We need the piece that carries the turtle's tilting head on its body. Datum is the head's pivot; distances run back and down from it.

Two 3.0 mm stems meet the neck at the pivot, in a slot of the head 7.2 mm wide. A spring strip in the head rubs on the neck 3.0 mm from the pivot with 7 N, at every angle. The head tips 45° nose down. There, a wall of the head, 3.1 mm ahead of the pivot when level, must come flat against the neck. It also tips 5° nose up. There, the slot's roof, which passes 3.3 mm from the pivot and slopes 32° down to the rear when level, must stop on the neck.

The body has a 5.8 mm square socket, 18.6 mm down, with its mouth 23.1 mm back. A loose ring, 1.6 mm thick where the neck bears on it, goes between. Latches on the socket's left and right, 1.6 high, close to 4.8 mm apart and catch 30.6 mm back. A shaft crosses at 33.6.

A finger presses 10 N on the head, 24.5 mm ahead of the pivot. 200,000 a year.

The worst moment is at the socket's mouth: 10 × (24.5 + 23.1) = 476 N mm. A 5.6 mm square peg with latch pockets in its sides has a section modulus of about 28 mm³, so it sees 17 MPa. ABS can take that, and a moulding gets peg, arm and eye in one piece.

The eye is round about the pivot, 6 mm across, so the strip presses equally at every angle. From there a bent arm runs down and back. A short heel under the eye points 47° down. When the head tips 45°, the heel's flat side stands against the head's wall. The arm alone would meet it later. At 5° nose up, the slot's roof lands on the arm's top side, which slopes 35°.

A shoulder stops against the ring 21.5 mm back. The peg runs on to 31.8, clear of the shaft, and its 1 mm deep side pockets end at 30.6 for the latches.

The neck is 7 mm thick, too much to mould solid, so pockets from both sides leave a 2 mm web.

CAD program (FreeCAD, mm):

```python
"""Neck. The head's pivot is the origin; x runs back, y up and z to the turtle's left."""

import FreeCAD as App
import Part
from FreeCAD import Vector
from math import cos, radians, sin, tan

HOLE = 3.2                  # for the head's 3.0 mm stems
LEAD = 0.3                  # lead-in chamfer
DRAFT = 1.0
BODY_X = 18.5
COVER_T = 1.9
COVER_RECESS = 0.4
NECK_SOCKET = 6.0
PIVOT_X = -43.5
UPPER_NECK, LOWER_NECK = (13.5, -35), (12.4, -61)       # length and angle, from the pivot down
NECK_W, NECK_T, NECK_KNUCKLE_D = 6.0, 7.0, 6.8
NECK_HEEL = (5.0, -47)                  # stops the head's nod
NECK_PEG, NECK_PEG_POCKET, NECK_PEG_TIP, NECK_POCKET = 5.6, (2.6, 1.0), 1.2, (3.4, 2.5)
NECK_SHOULDER, NECK_POCKETS = 6.4, ((3.0, 12.9), (0.8, 14.0))
RING_T = 2.4
RING_RECESS = 0.8

ORIGIN, X, Z = Vector(0, 0, 0), Vector(1, 0, 0), Vector(0, 0, 1)


def polar(r, angle, about=(0, 0)):
    return about[0] + r * cos(radians(angle)), about[1] + r * sin(radians(angle))


NECK_ELBOW = polar(*UPPER_NECK)
NECK_FOOT = polar(*LOWER_NECK, NECK_ELBOW)
COVER_FACE = BODY_X + COVER_T


def placed(shape, start, z, side, angle=0):
    """A shape that rises from the origin, moved to start and z; it points down if side is negative."""
    if side < 0:
        shape = shape.rotated(ORIGIN, X, 180)
    return shape.rotated(ORIGIN, Z, angle).translated(Vector(start[0], start[1], z))


def knuckle(d, height):
    """A drafted disc."""
    return Part.makeCone(d / 2, d / 2 - height * tan(radians(DRAFT)), height)


def slot(first, last, width, height):
    """A drafted slot along x, between the centres of its round ends."""
    r = width / 2
    tip = r - height * tan(radians(DRAFT))
    profile = Part.makePolygon([
        Vector(first, -r, 0), Vector(first, r, 0),
        Vector(first, tip, height), Vector(first, -tip, height), Vector(first, -r, 0)])
    middle = Part.Face(profile).extrude(Vector(last - first, 0, 0))
    ends = [Part.makeCone(r, tip, height, ORIGIN, Z, 180).rotated(ORIGIN, Z, turn).translated(Vector(x, 0, 0))
            for x, turn in ((first, 90), (last, -90))]
    return middle.multiFuse(ends).removeSplitter()


def span(x0, x1, width, height):
    """A drafted block along x."""
    inset = height * tan(radians(DRAFT))
    w = width / 2
    block = Part.makeWedge(x0, 0, -w, -w + inset, x0 + inset, x1, height, w, w - inset, x1 - inset)
    return block.rotated(ORIGIN, X, 90)


def bore(d, z0, z1, lead):
    """What a hole takes away, with a lead-in at both mouths."""
    r = d / 2
    corners = [(0, z0), (r + lead, z0), (r, z0 + lead), (r, z1 - lead), (r + lead, z1), (0, z1), (0, z0)]
    profile = Part.makePolygon([Vector(x, 0, z) for x, z in corners])
    return Part.Face(profile).revolve(ORIGIN, Z, 360)


t, (foot_x, foot_z) = NECK_T / 2, NECK_FOOT
ring = -COVER_FACE - RING_T + RING_RECESS - PIVOT_X
catch = -BODY_X - COVER_RECESS + NECK_SOCKET - PIVOT_X
end = catch + NECK_PEG_TIP

halves = []
for s in (1, -1):
    parts = []
    for start, (length, angle) in (((0, 0), UPPER_NECK), (NECK_ELBOW, LOWER_NECK), ((0, 0), NECK_HEEL)):
        parts.append(placed(slot(0, length, NECK_W, t), start, 0, s, angle))
    parts.append(placed(knuckle(NECK_KNUCKLE_D, t), NECK_FOOT, 0, s))
    parts.append(placed(span(foot_x, ring, NECK_SHOULDER, t), (0, foot_z), 0, s))
    halves.append(parts[0].multiFuse(parts[1:]).removeSplitter())
neck = halves[0].fuse(halves[1]).removeSplitter()

peg = Part.makeBox(end - foot_x, NECK_PEG, NECK_PEG, Vector(foot_x, foot_z - NECK_PEG / 2, -NECK_PEG / 2))
peg = peg.makeChamfer(LEAD, [e for e in peg.Edges if e.CenterOfMass.x > end - 0.01])
neck = neck.fuse(peg).removeSplitter()

width, depth = NECK_POCKET
for s in (-1, 1):
    for start, (_, angle), (first, last) in zip(((0, 0), NECK_ELBOW), (UPPER_NECK, LOWER_NECK), NECK_POCKETS):
        pocket = slot(first + width / 2, last - width / 2, width, depth)
        neck = neck.cut(placed(pocket, start, s * t, -s, angle))
for s in (-1, 1):       # the socket's latches drop into these
    neck = neck.cut(placed(span(ring, catch, *NECK_PEG_POCKET), (0, foot_z), s * NECK_PEG / 2, -s))
neck = neck.cut(bore(HOLE, -t, t, LEAD))

result = neck.removeSplitter()
Part.show(result)
```
